Where two aluminium rails meet at the corner of a cart's deck, a gap of 30 x 30 mm, 60 mm high, stays open with sharp sawn edges. Design the piece that closes it. It is knocked by door frames and brushed by legs.

Take the middle of the cross rail's end face as datum, x outward along that rail. That end has two holes of 6.8 mm, 15 mm above and below the middle. The side rail's end face closes the gap at y = 15, and the outer face of the deck is at y = -15. The side rail has slots on its inner face, at x = 0, also 15 mm above and below. They are 8.2 mm wide at the mouth, 9 mm deep and open at the rail's end.

The same piece must fit all four corners of the cart, so 800 are needed a year. It goes on without tools, while the frame is being put together, and stays on.

At 800 a year a small injection mould pays, and ABS takes knocks. I make a hood with 2 mm walls, open toward the cross rail, so it draws off the core along x. Its walls have 1° of draft. The outer vertical corner gets a radius of 24 mm, which turns door frames and legs aside.

Two hollow pegs reach 8 mm into the rail's holes. They taper from about 6.65 mm near the tip to 6.9 mm at the root, so they start easily and end in a press fit. Hollow pegs also avoid thick lumps that would sink, if their bores go deep enough. Flat floors at x = 24 mm would leave about 4 mm of ABS behind the rounded outer face, twice the wall, and the face would sink there. So the bores run on about 2 mm, to the hood's inner face, which slants across them and leaves 2 mm. The peg walls are still 2.3 mm thick where they meet the face, so the outside gets a fine spark-eroded texture, which hides a faint mark and still draws at 1° of draft.

Two lugs, 2 mm thick, reach 5 mm into the side rail's slots. They are 8.7 mm deep in a 9 mm slot, and keep the cover from being pulled straight off once both rails are joined. A gap of 0.2 mm to the side rail's end keeps the hood from holding the rails apart.

It is symmetrical above and below, so turned over it serves the corners of the other hand.

CAD program (build123d, mm):

```python
"""Corner cover. Fills the corner between two rail ends; its hollow pegs press into the cores of the cross rail at -x, and two lugs hook in the side rail's slots. Its outside has a fine spark-eroded texture."""

import math
from build123d import *

CELL = 30
SLOT_DEPTH = 9
CORE_HOLE = 6.8
DRAFT = 1  # of moulded walls, in degrees
CORNER_R = 24
CORNER_WALL = 2
CORNER_GAP = 0.2
PEG_L = 8
LUG_L = 5
CUT = Mode.SUBTRACT


def outline(corners, plane=Plane.XY):
    """A sketch through corners (x, y) or (x, y, radius)."""
    with BuildSketch(plane) as sketch:
        Polygon(*[c[:2] for c in corners], align=None)
        for x, y, r in (c for c in corners if len(c) > 2 and c[2]):
            fillet(sketch.vertices().sort_by_distance((x, y, 0))[0], r)
    return sketch.sketch


def cells(count):
    return [(k - (count - 1) / 2) * CELL for k in range(count)]


def corner_lump(inset, start=0):
    """The corner cover's outside, or its inside with the wall as inset."""
    front, back, far = inset - CELL / 2, CELL / 2 - CORNER_GAP - inset, CELL - inset
    with BuildPart() as lump:
        extrude(outline([(start, front), (far, front, CORNER_R - inset), (far, CELL), (start, CELL)]), CELL + 1, both=True)
        extrude(outline([(front, far), (front, -far), (back, -far), (back, far)], Plane.YZ.offset(start)), 2 * CELL, dir=(1, 0, 0), taper=DRAFT, mode=Mode.INTERSECT)
    return lump.part


r = lambda x: CORE_HOLE / 2 + 0.05 + x * math.tan(math.radians(DRAFT))
with BuildPart() as pegs:
    for z in cells(2):
        half = [(2.1, -PEG_L), (r(-PEG_L) - 0.4, -PEG_L), (r(0.8 - PEG_L), 0.8 - PEG_L), (r(CELL), CELL), (1.5, CELL)]  # the hood's wall closes the bore
        revolve(outline(half, Plane((0, 0, z), x_dir=(0, 1, 0), z_dir=(0, 0, -1))), Axis((0, 0, z), (1, 0, 0)))
    add(corner_lump(CORNER_WALL / 2, -2 * PEG_L), mode=Mode.INTERSECT)
with BuildPart() as cover:
    add(corner_lump(0))
    add(corner_lump(CORNER_WALL), mode=CUT)
    add(pegs.part)
    for z in cells(2):
        lug = [(CELL / 2 + y, z + s * CORNER_WALL / 2) for y, s in ((-1.5, 1), (LUG_L, 1), (LUG_L, -1), (-1.5, -1))]
        extrude(outline(lug, Plane.YZ), SLOT_DEPTH - 0.3, dir=(1, 0, 0), taper=DRAFT)

result = cover.part
```
